The front half of a pneumatic gripper guides two sliding jaws and is clamped on the drive at any angle. Positions in mm, forward from the joint with the drive.
- Drive: flange 18.95 across, rear face at 2.5, front face at 4.2, on a 14 neck.
- Two clamp segments, 18.2 × 5.4 × 2.28, pull the flange forward. Their M2 threads form a 12.4 × 18.5 rectangle; the screws come from the front.
- Two steel jaws, 30.5 long, centred at 8.5: T-section 6.53 deep and 13.93 wide, stem 6.4 wide toward the front. Each pair is ground to suit its own head. They slide 3 outwards, greased.
- A wedge between the jaws, 9.8 × 6.6 over its lugs, draws back to 4.6.
- Brackets on the jaws: 19 from the centre when closed, and ahead of 17.6.
- A 1.21 thick cover closes the slot flush. Two M1.6 screws, 11.8 apart across the slot, hold it by ears 5.4 wide.
- Accessories: four seats in the front, 4 wide and 1.6 deep, with M2 threads that form a 27 × 18.5 rectangle.
- Each jaw carries 60 N at 52 and is driven at 10.35 when closed. There the wedge also pushes it forward with 70 N, in the middle of the head's width.
- Quantity: 1,000 a year.

The jaws' load tilts them, so guide length matters most. At 37 mm wide the head fills the room between the brackets, less 0.5 mm a side. With about 29 mm of guide the closed jaws' tilt presses on slot floor and lips with 60 × 41.65 / 29 = 86 N. The wedge's forward push, 18.2 mm from the guide's outer end, adds 70 × 18.2 / 29 = 44 N at the lips, which so bear 130 N. The lips are 4.5 mm thick and overhang 3 mm.

I mill it from 7075-T6 and hard anodise it, so that steel can slide in it. One cutter finishes the slot's floor and lips in one set-up, within ±0.03 mm.

From the rear, a 19 mm pilot bore centres the flange and stops it at 4.2 mm. Each segment has a pocket with a ledge for its outer edge, so the clamping force closes within that side of the head. Between pilot and slot, a 12.5 mm hole lets the wedge draw back. The screw heads sit in 4.5 mm counterbores, open to a key from the front.

The model, in CadQuery:

```python
"""Head housing.

x = 0 is the joint with the drive and x runs to the rear, so positions forward of the joint are negative; the jaws slide along y.
"""

import cadquery as cq
from math import cos, radians, sin, sqrt, tan

HEIGHT = 25
EDGE = 0.3
FINE_EDGE = 0.2
COAT = 0.025  # by which hard anodising closes a bore or slot; fits are cut this much wider
SHEET = 1.21  # 18 gauge stock
DRILL_POINT = 140
M1_6, M2, M2_5, M3 = 1.6, 2, 2.5, 3
M2_CLEAR = 2.4
PITCH = {M1_6: 0.35, M2: 0.4, M2_5: 0.45, M3: 0.5}  # ISO 261, coarse
NECK_LENGTH = 2.5
FLANGE_D = 19
SPIGOT_LENGTH = 4.2
M2_THREAD, M2_DRILL = 4.6, 5.4  # depths of blind M2 holes
HEAD_LENGTH, HEAD_WIDTH = 16.3, 37
BEVEL = 3.1
BEVEL_CORNER, BEVEL_CORNER_ANGLE = 0.7, 30  # facets on the bevels' ends
REAR_CHAMFER, REAR_CHAMFER_ANGLE = 3.3, 30
SLOT_FLOOR, SLOT_DEPTH, SLOT_WIDTH, SLOT_NECK = 5.2, 6.6, 14, 8  # T-slot
CLAMP_PITCH = (12.4, 18.5)
CLAMP_BORE_D = 4.5
CLAMP_SEAT = 12.5
SEAT_PITCH, SEAT_WIDTH, SEAT_DEPTH = 27, 4, 1.6  # accessory seats
CLAMP_POCKET, CLAMP_POCKET_Z, CLAMP_POCKET_R = (18.6, 5.8), 8.6, 2.5  # one for each segment
LEDGE, CLAMP_RELIEF = 0.9, 0.2  # the segment's heel bears on a ledge, level with the flange; the floor under its screws lies lower
HEAD_HOLE_D = 12.5  # the wedge's hub dips into this hole when the jaws open
COVER_SCREW_PITCH = 11.8
COVER_EAR = 6


def across(x):
    """The plane square to the x axis at x, looking to the rear; its sketch axes are y and z."""
    return cq.Workplane("YZ", origin=(x, 0, 0))


def facing_front(x):
    """The same plane, looking to the front."""
    return cq.Workplane(cq.Plane((x, 0, 0), (0, 1, 0), (-1, 0, 0)))


def beyond(origin, normal):
    """The space on the normal's side of a plane, as a block larger than the part."""
    return cq.Workplane(cq.Plane(origin, normal=normal)).rect(200, 200).extrude(100)


def drilled(d, depth, thread_d=0, thread_depth=0, point=DRILL_POINT):
    """A blind hole down from z = 0, ending in the drill's point; its thread is plain, at the major diameter."""
    mouth = [(thread_d / 2, 0), (thread_d / 2, -thread_depth), (d / 2, -thread_depth)] if thread_d else [(d / 2, 0)]
    profile = [(0, 0), (0, -depth - d / 2 / tan(radians(point / 2))), (d / 2, -depth), *mouth[::-1]]
    return cq.Workplane("XZ").polyline(profile).close().revolve(360, (0, 0, 0), (0, 1, 0))


def tapped(d, thread_depth, drill_depth, point=DRILL_POINT):
    return drilled(d - PITCH[d], drill_depth, d, thread_depth, point)


top, end = HEIGHT / 2, HEAD_WIDTH / 2
head = across(0).rect(HEAD_WIDTH, HEIGHT).extrude(-HEAD_LENGTH).edges("|X").chamfer(EDGE)

# bevels along the front, chamfers at the rear corners, and the seam's broken edges
upper = [(0, top - FINE_EDGE), (-FINE_EDGE, top), (BEVEL - HEAD_LENGTH, top), (-HEAD_LENGTH, top - BEVEL)]
lower = [(x, -z) for x, z in reversed(upper)]
head = head.intersect(cq.Workplane("XZ").polyline(upper + lower).close().extrude(HEAD_WIDTH, both=True))
for side in (1, -1):
    lean = radians(REAR_CHAMFER_ANGLE)
    head = head.cut(beyond((0, side * (end - REAR_CHAMFER), 0), (cos(lean), side * sin(lean), 0)))
    for up in (1, -1):
        lean = radians(BEVEL_CORNER_ANGLE)
        normal = (-sin(lean), side * cos(lean) / sqrt(2), up * cos(lean) / sqrt(2))
        head = head.cut(beyond((BEVEL - HEAD_LENGTH, side * (end - BEVEL_CORNER), up * top), normal))

# pilot bore, whose floor bears on the drive's flange, and the hole for the wedge
head = head.copyWorkplane(across(0)).cboreHole(HEAD_HOLE_D, FLANGE_D + COAT, SPIGOT_LENGTH, SLOT_FLOOR)

# pockets for the clamp segments, relieved inside their ledges
pockets = (
    across(0)
    .pushPoints([(0, -CLAMP_POCKET_Z), (0, CLAMP_POCKET_Z)])
    .rect(*CLAMP_POCKET)
    .extrude(-NECK_LENGTH)
    .edges("|X")
    .fillet(CLAMP_POCKET_R)
)
relief_z = CLAMP_POCKET_Z - LEDGE / 2
head = (
    head.cut(pockets)
    .copyWorkplane(across(-NECK_LENGTH))
    .pushPoints([(0, -relief_z), (0, relief_z)])
    .slot2D(CLAMP_POCKET[0] - FINE_EDGE, CLAMP_POCKET[1] - LEDGE)
    .cutBlind(-CLAMP_RELIEF)
)
head = head.newObject(head.faces(">X").val().innerWires()[0].Edges()).chamfer(EDGE)

# T-slot, with a lead-in at each end
slot = cq.Workplane(origin=(-SLOT_FLOOR - SLOT_DEPTH, 0, 0)).box(
    SLOT_DEPTH, 2 * HEAD_WIDTH, SLOT_WIDTH, centered=(False, True, True)
)
neck = cq.Workplane(origin=(-SLOT_FLOOR - HEAD_LENGTH, 0, 0)).box(
    HEAD_LENGTH, 2 * HEAD_WIDTH, SLOT_NECK, centered=(False, True, True)
)
head = (
    head.cut(slot.union(neck))
    .edges()
    .filter(
        lambda edge: abs(edge.Center().y) > end - 0.01
        and 0.01 - HEAD_LENGTH < edge.Center().x < 0.01 - SLOT_FLOOR
        and abs(edge.Center().z) < SLOT_WIDTH / 2 + 0.01
    )
    .chamfer(EDGE)
)

# clamp screws, accessory seats and the cover's recess
head = (
    head.copyWorkplane(facing_front(-HEAD_LENGTH))
    .rarray(*CLAMP_PITCH, 2, 2)
    .cboreHole(M2_CLEAR, CLAMP_BORE_D, HEAD_LENGTH - CLAMP_SEAT, HEAD_LENGTH)
)
head = (
    head.copyWorkplane(facing_front(-HEAD_LENGTH))
    .rarray(SEAT_PITCH, HEIGHT, 2, 2)
    .slot2D(HEIGHT - CLAMP_PITCH[1] + SEAT_WIDTH, SEAT_WIDTH, 90)
    .cutBlind(-SEAT_DEPTH)
)
seat_hole = tapped(M2, M2_THREAD, M2_DRILL).val()
head = head.cut(
    facing_front(SEAT_DEPTH - HEAD_LENGTH)
    .rarray(SEAT_PITCH, CLAMP_PITCH[1], 2, 2)
    .eachpoint(lambda loc: seat_hole.moved(loc), True)
)
head = (
    head.copyWorkplane(facing_front(-HEAD_LENGTH))
    .slot2D(COVER_SCREW_PITCH + COVER_EAR, COVER_EAR, 90)
    .cutBlind(-SHEET)
)
head = (
    head.copyWorkplane(facing_front(-HEAD_LENGTH))
    .pushPoints([(0, -COVER_SCREW_PITCH / 2), (0, COVER_SCREW_PITCH / 2)])
    .hole(M1_6, HEAD_LENGTH - SLOT_FLOOR - SLOT_DEPTH)
)

result = head
```
